Two 6203 bearings (17 x 40 x 12) sit side by side on a stainless shaft of 17 mm. Counting from the rear bearing's front face, the other bearing begins at 8 mm. A ring 8 mm long, 34 mm in the bore, already separates their outer rings.

What's missing is the piece that separates the inner rings and turns with them, at up to 1,800 rpm. The shaft's front nut, M16 at 30 N m, clamps everything on the shaft through it. The inner rings' faces are 24.4 mm across; outside that the rubber seals begin, and they must not be touched. If the two separators differ in length, the bearings are loaded against each other. The space is damp. Quantity: 2,000 a year.

A nut torque of 30 N m on M16 gives a clamping force of about 30 / (0.2 × 0.016) = 9.4 kN, and all of it passes through this ring. It is turned from 316 tube, the same family as the shaft, so damp does no harm between them.

The outside is 23 mm, which stays within the bearing's 24.4 mm inner ring and off the seals. The bore is 17.1 mm and slides over the shaft. Both edges are chamfered by 0.3 mm, and the bearings' own bore corners are rounded by up to 1 mm, so contact runs from 19 to 22.4 mm across. Each end still bears on at least 110 mm², so the pressure is at most 85 MPa, well below the steel's yield point.

Length matters most. It is nominally 8 mm, and each ring is paired with an outer separator of equal length, which is cheaper than holding both to a very fine tolerance.

The part in build123d (millimetres):

```python
"""Inner spacer."""

from build123d import *

EDGE = 0.3
SHAFT_D = 17
BEARING_W = 12
FRONT_BEARING_X = 69
REAR_BEARING_X = 49
SPACER_X = REAR_BEARING_X + BEARING_W
SPACER_PLAY = 0.1
SHOULDER_D = 23
INNER_SPACER = (SHOULDER_D, SHAFT_D + SPACER_PLAY, FRONT_BEARING_X - SPACER_X)


def ring(outer, inner):
    with BuildSketch() as sketch:
        Circle(outer / 2)
        Circle(inner / 2, mode=Mode.SUBTRACT)
    return sketch.sketch


def tube(outer, inner, length):
    with BuildPart() as part:
        extrude(ring(outer, inner), amount=length)
    return part.part


def turned_ring(outer, inner, length):
    with BuildPart() as part:
        add(tube(outer, inner, length))
        chamfer(part.edges().filter_by(GeomType.CIRCLE), EDGE)
    return part.part


result = turned_ring(*INNER_SPACER)
```
